The floor of a motorised suitcase is only 1.8 mm of ABS, and a panel lying on it inside must spread the load of four M5 bolts that come up from a towing frame, 66 mm apart across and 40 mm apart fore and aft. They bring a moment of 8 N m about the cross axis, which the panel hands on to two upright plywood sheets, 6.35 mm thick with outer faces 100 mm apart, that rise from it and can be cut to match. Centred between the bolts, two cable bushes with 24 mm flanges stand 30 mm apart across the floor, and a fuse holder of 30 x 12 mm needs a footing just behind them; ten suitcases are built a year.

With the bolt rows 40 mm apart, 8 N m becomes 200 N a row, or 100 N a bolt. Each bolt stands 10.65 mm from the nearer upright, so it bends the panel with about 1.1 N m. This moment runs on between the two bolts of a row, where the slot for the cable bushes leaves a strip only 15 mm wide. In 6.35 mm plywood that is 11 MPa, under half of what birch plywood bears even across its face grain.

The panel is laser-cut, like the uprights it is glued to. Two 14 mm fingers on each side pass through them, in notches open below. The front fingers press up on wood, while the glue must hold the rear ones against the downward pull of their bolts.

A length of 56 mm leaves 8 mm from each bolt's centre to the edge, enough for a 15 mm washer. A slot of 56 x 26 mm clears the flanges of both cable bushes by 1 mm. Behind it remains a strip 15 mm wide, on which the 12 mm fuse holder is glued. The bolt holes are 5.5 mm.

The model, in CadQuery:

```python
"""Sole."""

import cadquery as cq

SIDES = (1, -1)
PLY = 6.35
FRAME_HALF = 50
RISER_L = 56
DECK_BOLTS = [(side * 33, row * 20) for row in SIDES for side in SIDES]
GROMMET_X = 15
GROMMET_D = 24

first, last = -RISER_L / 2, RISER_L / 2
fingers = [(-21, -7), (7, 21)]

panel = (
    cq.Workplane("XY")
    .center(0, (first + last) / 2)
    .rect(2 * (FRAME_HALF - PLY), last - first)
    .extrude(PLY)
)
for start, end in fingers:
    panel = panel.union(
        cq.Workplane("XY")
        .center(0, (start + end) / 2)
        .rect(2 * FRAME_HALF, end - start)
        .extrude(PLY)
    )

result = (
    panel.faces(">Z")
    .workplane(origin=(0, 0, PLY))
    .pushPoints(DECK_BOLTS)
    .hole(5.5)
    .faces(">Z")
    .workplane(origin=(0, 0, PLY))
    .slot2D(2 * GROMMET_X + GROMMET_D + 2, GROMMET_D + 2)
    .cutThruAll()
)
```
